A small camera drone's body is built between two upright sides, 34 mm apart. This is one side; 100,000 are needed a year. Datum: the rotor arm's axis at the craft's centre; x aft, z up, in mm.
- Arm moulding: bosses for 1.7 mm screws at (-34.5, -3.5), (-13, -5.4), (14.7, -3.5), (41, -3.5); tabs 3 x 1 at (-35, -7), (41, -7).
- Floor moulding: bosses at (-37, -19.8), (17, -27.5), (41, -27.5); tabs at (15.4, -24.5), (41, -24.5).
- Nose spacer: screw at (-41, 16.3).
- Top bridge: screws at (3.5, 31), (-6.5, 31); tab at (-1.5, 31).
- Canopy pads, 2 across, press at (21, 24.6), (40, 23.9).
- The arm's clamped root must pass through, 7.1 either side of x = 0, from z = -4 to 15.2.
- Room: x -55 to 48, z -33 to 35.
- Load: 72 N upright between arm and floor mouldings. Light, and in view.

Everything here lies in one plane, so a flat sheet does it. I take 5052-H32 aluminium, 0.46 mm thick, pierced and blanked in one stroke, then anodised dark grey. A hundred thousand a year pays for the die.

Slots of 3.2 x 1.2 mm take the tabs and place the mouldings; 1.9 mm holes let the screws pass. The narrowest slot is 2.6 times the sheet's thickness, so its punch stays stout.

The 72 N runs down from the two screws beside the arm. There I keep the sheet whole, about 33 mm wide: 72 / (33 x 0.46) = 5 MPa. If those two screws take it all, each bears 36 N on 1.7 x 0.46 mm, or 46 MPa. The weakest place is lower, at the floor moulding: beside the tab slot above the screw at (17, -27.5) only 2 + 2.5 mm of sheet is left. If that one screw takes all 72 N, the sheet there carries 72 / (4.5 x 0.46) = 35 MPa on average, and the hole bears 72 / (1.7 x 0.46) = 92 MPa. The alloy yields at about 190 MPa, so it holds.

Elsewhere I open windows to save mass, the largest round the arm's root. A strip stays under each canopy pad. Corners are rounded to 0.8 mm. The nose also has three louvre-shaped openings and two upright slots.

The part in build123d (millimetres):

```python
"""Side plate. Drawn flat: its X runs aft and its Y up."""

from build123d import *

WALL = 1.0
CLEAR_D = 1.9
MOULD_PLAY = 0.2
PLATE_T = 0.46
PLATE_OUTLINE = [(45, 25), (45, -31), (14, -31), (10.5, -21.5), (-5, -22), (-20, -22.5), (-39, -23.3), (-54, -10.5), (-54, 12), (-46, 18.2),
                 (-31, 23.5), (-17, 31), (-6, 33.8), (5, 33.8), (10, 30), (24, 26)]
PLATE_WINDOWS = [
    [(-29.5, -4), (-17.5, -4.2), (-15, -3), (-11, -3), (-8.5, -4.6), (12.5, -4.6), (12.5, 13), (6, 18.5), (-9, 17.5), (-29.5, 15)],
    [(12.5, 19.5), (2.5, 22.5), (-10.5, 21), (-11.5, 27), (10, 27)],
    [(-16, -8.3), (-31, -8), (-34, -17.5), (-20, -18.5), (-16, -15.5)],
    [(-39, -9.8), (-44, -8.3), (-48.8, -10.5), (-47.5, -13.5), (-43.7, -16), (-39.5, -14)],
    [(17.5, -21), (37, -20.5), (37, -8), (17.5, -9)],
    [(19.5, -28.8), (35, -29), (35, -25.8), (19.5, -25.4)],
    [(17, 1), (28, 1), (28, 17), (17, 22)],
    [(32, 1), (37, 1), (37, 16), (32, 16)]]
LOUVRE, LOUVRE_Y, LOUVRE_Z, LOUVRE_PITCH, LOUVRES = [(3.4, 1.9), (-2.8, 2.8), (-3.4, -1.7), (2.8, -2.6)], -46.6, 4, 7.6, 3
PLATE_SLOTS, PLATE_SLOT_SIZE = [(-34.7, 4.5), (-34.7, 12.5)], (5.5, 3)
PLATE_CORNER = 0.8
DECK_SCREWS, TRAY_SCREWS = [(-34.5, -3.5), (-13, -5.4), (14.7, -3.5), (41, -3.5)], [(-37, -19.8), (17, -27.5), (41, -27.5)]
CANOPY_TOP_SCREW = (-6.5, 31)
NOSE_SCREW = (-41, 16.3)
BRIDGE_SPAN = 10
DECK_TABS_Y = (-35, 41)
TRAY_TABS_Y = (15.4, 41)
TAB_W = 3
BAY_FLOOR = -24
BAY_ROOF = -7.5
BRIDGE_SCREW = (CANOPY_TOP_SCREW[0] + BRIDGE_SPAN, CANOPY_TOP_SCREW[1])
BRIDGE_TAB = (CANOPY_TOP_SCREW[0] + BRIDGE_SPAN / 2, CANOPY_TOP_SCREW[1])
PLATE_SCREWS = [*DECK_SCREWS, *TRAY_SCREWS, NOSE_SCREW, BRIDGE_SCREW]
PLATE_TABS = [*((y, BAY_ROOF + WALL / 2) for y in DECK_TABS_Y), *((y, BAY_FLOOR - WALL / 2) for y in TRAY_TABS_Y), BRIDGE_TAB]
TAB_SLOT = (TAB_W + MOULD_PLAY, WALL + MOULD_PLAY)

with BuildPart() as plate:
    with BuildSketch() as blank:
        Polygon(*PLATE_OUTLINE)
        for window in PLATE_WINDOWS:
            Polygon(*window, mode=Mode.SUBTRACT)
        with Locations((LOUVRE_Y, LOUVRE_Z)):
            with GridLocations(0, LOUVRE_PITCH, 1, LOUVRES):
                Polygon(*LOUVRE, mode=Mode.SUBTRACT)
        fillet(blank.vertices(), PLATE_CORNER)
        with Locations(*PLATE_SLOTS):
            SlotOverall(*PLATE_SLOT_SIZE, rotation=90, mode=Mode.SUBTRACT)
        with Locations(*PLATE_SCREWS, CANOPY_TOP_SCREW):
            Circle(CLEAR_D / 2, mode=Mode.SUBTRACT)
        with Locations(*PLATE_TABS):
            RectangleRounded(*TAB_SLOT, MOULD_PLAY, mode=Mode.SUBTRACT)
    extrude(amount=PLATE_T)

result = plate.part
```
